Design the shaft of a 750 W servo motor, which runs at up to 6000 rpm. Datum: the motor's mounting face; positions count rearward.

- Output: 16 h6, tip at -40, for the customer's coupling. 392 N radial at -35, 147 N axial, 7.16 N m peak, reversing.
- Front bearing 20 x 47 x 14 from 2.5 to 16.5; inner ring 28.6 outside.
- Rotor: end plates of bore 24, pressed on, at 19.5 to 21.5 and 69.5 to 71.5. Between them a steel core of bore 24.1, with a tab 2.94 wide that reaches to 10.8 from the axis. All go on from the rear.
- Rear bearing 15 x 35 x 11 from 81.7 to 92.7; inner ring 21.4 outside; a DIN 471 circlip behind it.
- Encoder hub: bore 8, from 96.95 to 107.05, slid along to set a gap, then locked by an M3 set screw at 104.75.
- 30,000 pieces a year.

One collar, 27 across, divides the shaft. The front bearing goes on from the output end and stops against it; being under 28.6, it bears on the inner ring alone. Behind it the diameters only fall: 24.04 for the rotor, a neck of 19, 15.01 and 7.98. Plates, core and rear bearing therefore go on from the tail.

The highest bending stress is at the root of the 16 diameter, where the load acts 32 away: 392 × 32 / (π × 16³ / 32) = 31 MPa. C45 carries that easily, and an R1 fillet softens the step up to 20.01.

It is turned from bar, and its seats are ground between centres. Grooves 0.25 deep at the bearing shoulders let the wheel run out.

The keyway is 3 wide and 1.5 deep, and opens onto the neck, so the core's tabs enter from behind. A flat 3.5 from the axis takes the hub's set screw, which then can't raise a burr on the sliding fit.

The model, in CadQuery:

```python
"""Shaft."""

from math import radians, tan
import cadquery as cq

FRONT_L = 15.5
FRAME_L = 62
RING_L = 8
Z_FRAME = FRONT_L
Z_RING = Z_FRAME + FRAME_L
Z_REAR = Z_RING + RING_L
LEAD_IN = 0.4
PILOT_H = 3
FRONT_BEARING, REAR_BEARING = (20, 47, 14, 28.6), (15, 35, 11, 21.4)
Z_WAVE = 1
WAVE_GAP = 1.5
Z_FRONT_BEARING = Z_WAVE + WAVE_GAP
Z_COLLAR = Z_FRONT_BEARING + FRONT_BEARING[2]
STACK = 48
Z_STACK = 21.5
PLATE_T = 2
KEY_W = 3
KEY_DEPTH = 1.5
REAR_FLOOR = 7
NIP = 0.2
Z_FLOOR = Z_REAR + REAR_FLOOR
Z_RETAINER = Z_FLOOR + NIP
Z_REAR_BEARING = Z_RETAINER - REAR_BEARING[2]
SHAFT_D, SHAFT_OUT, SHAFT_CHAMFER, SHAFT_ROOT_R, CENTRE_D = 15.99, 40, 0.5, 1, 2.5
FRONT_SEAT_D, REAR_SEAT_D = 20.01, 15.01  # k5
COLLAR_D, ROTOR_SEAT_D, NECK_D, STUB_D = 27, 24.04, 19, 7.98
RELIEF_W, RELIEF_DEPTH, CLIP_GROOVE_D, CLIP_GROOVE_W = 1.5, 0.25, 14.3, 1.1  # DIN 471
Z_STUB, Z_STUB_FLAT, Z_SHAFT_END, STUB_FLAT = 95.5, 102, 106.5, 3.5
Z_SEAT = Z_STACK - PLATE_T
Z_NECK = Z_STACK + STACK + PLATE_T + 1


def shaft_steps():
    """(diameter, from, to), from the output end."""
    return [(SHAFT_D, -SHAFT_OUT, -PILOT_H), (FRONT_SEAT_D, -PILOT_H, Z_COLLAR), (COLLAR_D, Z_COLLAR, Z_SEAT), (ROTOR_SEAT_D, Z_SEAT, Z_NECK),
            (NECK_D, Z_NECK, Z_REAR_BEARING), (REAR_SEAT_D, Z_REAR_BEARING, Z_STUB), (STUB_D, Z_STUB, Z_SHAFT_END)]


def shaft_grooves():
    """(root diameter, from, width): reliefs at the shoulders that parts bear on, and the circlip's groove."""
    return [(FRONT_SEAT_D - 2 * RELIEF_DEPTH, Z_COLLAR - RELIEF_W, RELIEF_W), (ROTOR_SEAT_D - 2 * RELIEF_DEPTH, Z_SEAT, RELIEF_W / 2),
            (REAR_SEAT_D - 2 * RELIEF_DEPTH, Z_REAR_BEARING, RELIEF_W), (CLIP_GROOVE_D, Z_RETAINER, CLIP_GROOVE_W)]


def shaft_contour():
    """(r, z) from the tip to the tail, with a chamfer on each step."""
    points, steps = [], shaft_steps()
    for k, (d, start, end) in enumerate(steps):
        r, c = d / 2, SHAFT_CHAMFER if k < 2 else LEAD_IN
        points += [(r - c, start), (r, start + c)] if k == 0 or steps[k - 1][0] < d else [(r, start)]
        points += [(r, end - c), (r - c, end)] if k == len(steps) - 1 or steps[k + 1][0] < d else [(r, end)]
    return points


def make_shaft():
    centre = CENTRE_D / 2 / tan(radians(30))
    shaft = (
        cq.Workplane("XZ")
        .polyline([(0, centre - SHAFT_OUT), (CENTRE_D / 2, -SHAFT_OUT), *shaft_contour(), (CENTRE_D / 2, Z_SHAFT_END), (0, Z_SHAFT_END - centre)])
        .close()
        .revolve(360, (0, 0, 0), (0, 1, 0))
    )
    # fillet at the output end's root
    shaft = (
        shaft.edges("%CIRCLE")
        .filter(lambda e: abs(e.radius() - SHAFT_D / 2) < 1e-5)
        .edges(">Z")
        .fillet(SHAFT_ROOT_R)
    )
    for d, start, wide in shaft_grooves():
        shaft = shaft.cut(cq.Workplane("XY", origin=(0, 0, start)).circle(d / 2 + 1).circle(d / 2).extrude(wide))
    # keyway for the laminations' tabs
    keyway = (
        cq.Workplane("XZ", origin=(0, ROTOR_SEAT_D / 2 - KEY_DEPTH, (Z_STACK + Z_NECK) / 2))
        .slot2D(Z_NECK - Z_STACK + KEY_W, KEY_W, 90)
        .extrude(-2 * KEY_DEPTH)
    )
    # flat for the hub's set screw
    flat = (
        cq.Workplane("XY")
        .box(STUB_D, STUB_D, STUB_D, centered=(True, False, False))
        .translate((0, STUB_FLAT, Z_STUB_FLAT))
    )
    return shaft.cut(keyway).cut(flat)


result = make_shaft()
```
